Two people lift a solar panel washing robot by a handle on the back of each brush head, and each handle must take 180 N upward. It mounts on a flat aluminium wall that reaches from 18 mm below the brush axis to 62 mm above it. The wall has M5 threads 65 mm either side of the middle, at 10 mm below and 50 mm above the axis. A junction box fills the wall to 42 mm either side of the middle, and threads at 87 mm must stay free for another mount. The box's cable plug, 15 mm across, stands up in the middle and leans away from the wall, to 98 mm above the axis. An 8 mm water tube crosses each wall near the middle: on the front head about 84 mm above the axis and 26 mm to one side, on the rear head about 130 mm above it. When the robot's pole points forward it lies over the middle of the front handle, its underside 147 mm above the axis; it can be swung up. The brush hood stands on top of the wall, flush with its back, and rises to 76 mm there. The parts stay outdoors in sun and spray; 80 are needed a year.

The handle has to straddle the junction box and stay clear of the outer threads, which leaves a strip from 42 to about 83 mm for its legs. They run from 55 to 75 mm, with a grip bar 18 mm high across the top at 124 mm. That leaves fingers 30 mm above the hood, about what a bare hand needs; a top at 112 mm leaves only 18 mm. Both water tubes are still in the hand's way: the front one leaves only 18 mm free under the bar, and the rear one, which slopes down from the wall toward the robot's middle, presses on the bar's outer edge, where the hand closes over it. Their designer is asked to lead both round outside the legs, at least 85 mm from the middle where they cross the wall. Until that is done, neither handle can be gripped safely. A pole that points forward passes only 23 mm above the front bar, so it must be swung up before the lift. The hand then straddles the cable plug, with 47 mm for two fingers on either side: enough for a bare hand but tight in thick gloves.

It is printed in ASA, which stands sunlight, flat on its wall face. The layers then lie in the plane of the lift, and the load doesn't pull them apart. With 180 N at the middle of the 110 mm span, the 16 x 18 mm bar sees about 6 MPa. The outer edges are rounded to 4.5 mm for the hand. Pockets 12 mm deep in the back of the legs, between the screws, save material and leave 4 mm walls. The screw heads sit in 3 mm recesses.

The model, in FreeCAD:

```python
"""Handle. X runs along the wall from its middle, Y is the height above the brush axis; it lies on the wall with z = 0."""

import FreeCAD as App
import Part
from FreeCAD import Vector

CLEAR = {3: 3.4, 4: 4.5, 5: 5.5, 6: 6.6, 8: 9}  # clearance holes, ISO 273
HEAD_D = {3: 5.5, 4: 7, 5: 8.5, 6: 10}  # ISO 4762
WALL_LOW = -18
HANDLE_Y, HANDLE_LEG, HANDLE_T, HANDLE_TOP, HANDLE_BAR, HANDLE_SCREW_W = 75, 20, 16, 124, 18, (-10, 50)  # the top leaves fingers 30 mm above the hood
HANDLE_POCKET, HANDLE_SKIN = 46, 4


def uprights(shape):
    """The edges that run along z."""
    return [e for e in shape.Edges if e.BoundBox.ZLength > 1]


def bore(piece, places, d, depth):
    """Cuts round holes into the piece, from each place down its z axis."""
    return piece.cut([Part.makeCylinder(d / 2, depth, p - Vector(0, 0, depth)) for p in places])


def both(y, heights):
    return [(s * y, w) for s in (-1, 1) for w in heights]


HANDLE_SCREWS = both(HANDLE_Y - HANDLE_LEG / 2, HANDLE_SCREW_W)
HANDLE_SINK = 3

inner_x = HANDLE_Y - HANDLE_LEG
inner_top = HANDLE_TOP - HANDLE_BAR
corners = [
    (-HANDLE_Y, WALL_LOW),
    (-inner_x, WALL_LOW),
    (-inner_x, inner_top),
    (inner_x, inner_top),
    (inner_x, WALL_LOW),
    (HANDLE_Y, WALL_LOW),
    (HANDLE_Y, HANDLE_TOP),
    (-HANDLE_Y, HANDLE_TOP),
]
profile = Part.makePolygon([Vector(x, y, 0) for x, y in corners + corners[:1]])
p = Part.Face(profile).extrude(Vector(0, 0, HANDLE_T))
p = p.makeFillet(6, [e for e in uprights(p) if abs(e.CenterOfMass.y - HANDLE_TOP) < 0.01])
p = p.makeFillet(2, [e for e in uprights(p) if abs(e.CenterOfMass.y - inner_top) < 0.01])
p = p.makeFillet(4.5, [e for e in p.Edges if e.CenterOfMass.z > HANDLE_T - 0.01])

# lightening pockets between the screws
width = HANDLE_LEG - 2 * HANDLE_SKIN
for x, y in both(HANDLE_Y - HANDLE_LEG / 2, [sum(HANDLE_SCREW_W) / 2]):
    pocket = Part.makeBox(width, HANDLE_POCKET, HANDLE_T - HANDLE_SKIN, Vector(x - width / 2, y - HANDLE_POCKET / 2, 0))
    p = p.cut(pocket.makeFillet(2, uprights(pocket)))

spots = [Vector(x, y, HANDLE_T) for x, y in HANDLE_SCREWS]
p = bore(p, spots, CLEAR[5], HANDLE_T)
p = bore(p, spots, HEAD_D[5] + 1.5, HANDLE_SINK)

result = p
Part.show(result)
```
